Design the bracket that holds a guide tube's web to the side of an upright steel cylinder, 133.35 mm in diameter. The web is 6.35 mm thick. Its inner face lies in a plane through the cylinder's axis, and it has a 9 mm hole 86 mm from that axis for a bolt that runs square to the plane. The bracket sits behind that face and must let the web be unbolted from the front alone. The guide tube begins 112 mm from the cylinder's axis. Take 500 N of side force at the bolt, from handling and from the head that the tube keeps from turning. It works outdoors. Two brackets a rig make 24 a year.

With access from the front only, the bracket has to be its own nut. I cut it from 9.53 mm S355 plate and tap it M8; an M8 × 16 bolt through the web fills the whole thread.

The lug is 30 mm wide. Its straight foot lies 19.3 mm from the bolt, where it meets the cylinder and is welded. The far end stops 14 mm past the bolt, 100 mm from the cylinder's axis, which leaves 12 mm to the guide tube. Its two corners are rounded to 8 mm. At 500 N the foot sees 500 × 19.3 / 454 = 21 MPa, so the thread sets the thickness. Laser cutting gives the outline, then the hole is drilled and tapped. Against the weather the lug is painted together with the cylinder once it is welded on, with the thread plugged.

CAD program (FreeCAD, mm):

```python
"""Guide lug. Its foot is welded to the cylinder; the bolt is at the origin, x points towards the cylinder and y up."""

import FreeCAD as App
import Part
from FreeCAD import Vector

T10 = 9.53
PUSHER_COLLAR = 133.35
GUIDE_BOLT_Y = -86

foot = -GUIDE_BOLT_Y - PUSHER_COLLAR / 2
lug = Part.makeBox(foot + 14, 30, T10, Vector(-14, -15, -T10 / 2))

# the two upright edges away from the foot
corners = [e for e in lug.Edges if e.CenterOfMass.x < -13.9 and abs(e.CenterOfMass.y) > 14.9]
lug = lug.makeFillet(8, corners)

lug = lug.cut(Part.makeCylinder(8 / 2, T10 + 2, Vector(0, 0, -T10 / 2 - 1)))

result = lug
Part.show(result)
```
